One shaft carries each jaw of a small gripper. Heights are from the gripper's underside, which must stay clear because it may lie on a flat surface.

The shaft turns in two bronze bushes with 3 mm bores, at 0 to 5.85 mm and 16.15 to 22 mm. The jaw between them, from 6 to 16 mm, has a 3 mm bore and must turn with the shaft without slipping or creeping along it. Above the top bush the user may clamp a switch cam with a 3 mm bore, which needs 7 mm of shaft.

Each bush sees up to 371 N sideways. The jaw swings about 93 degrees, and play in the bushes is magnified at the finger, so keep it near 0.01 mm. Bushes are greased. We need 2,000 shafts a year.

A press fit holds the jaw without a pin or key, which would weaken a 3 mm shaft. The middle is therefore ground to 3.015 mm and both ends to 2.99 mm, which gives 0.01 mm of play in the bushes. The larger part runs from 6.3 to 15.7 mm, so it stays inside the jaw and never reaches a bush.

Bending is worst where the shaft leaves the press fit, 3.4 mm from the middle of a bush: 371 × 3.4 / 2.62 = about 480 MPa. That and the running surface call for 100Cr6, turned, hardened to 60 HRC and then ground.

The shaft is 29 mm long. It starts 0.2 mm above the underside and stands 7.2 mm out of the top for the cam. Chamfers of 0.3 mm lead both ends into the bushes.

CAD program (FreeCAD, mm):

```python
"""Pivot shaft. Pressed into the jaw; the long end takes an optional switch cam.

z = 0 is the shaft's lower end, 0.2 above the gripper's underside.
"""

import FreeCAD as App
import Part
from FreeCAD import Vector

LEAD = 0.3  # lead-in of seats and bores
CLOSE = 0.01  # play in the bushes, to which the shafts are selected: the fingers magnify it twelve times
PRESS = 0.015  # interference of a press fit
THICKNESS = 22
SHAFT, SHAFT_PROUD, SHAFT_SUNK = 3, 7.2, 0.2
SHAFT_LENGTH = THICKNESS + SHAFT_PROUD - SHAFT_SUNK
JAW_WIDTH = 10
SHAFT_SEAT = (THICKNESS / 2 - SHAFT_SUNK - JAW_WIDTH / 2 + LEAD, JAW_WIDTH - 2 * LEAD)  # start and length of the press fit

shaft = Part.makeCylinder((SHAFT - CLOSE) / 2, SHAFT_LENGTH)
rims = [e for e in shaft.Edges if isinstance(e.Curve, Part.Circle)]
shaft = shaft.makeChamfer(LEAD, rims)
seat = Part.makeCylinder((SHAFT + PRESS) / 2, SHAFT_SEAT[1], Vector(0, 0, SHAFT_SEAT[0]))
shaft = shaft.fuse(seat).removeSplitter()

result = shaft
Part.show(result)
```
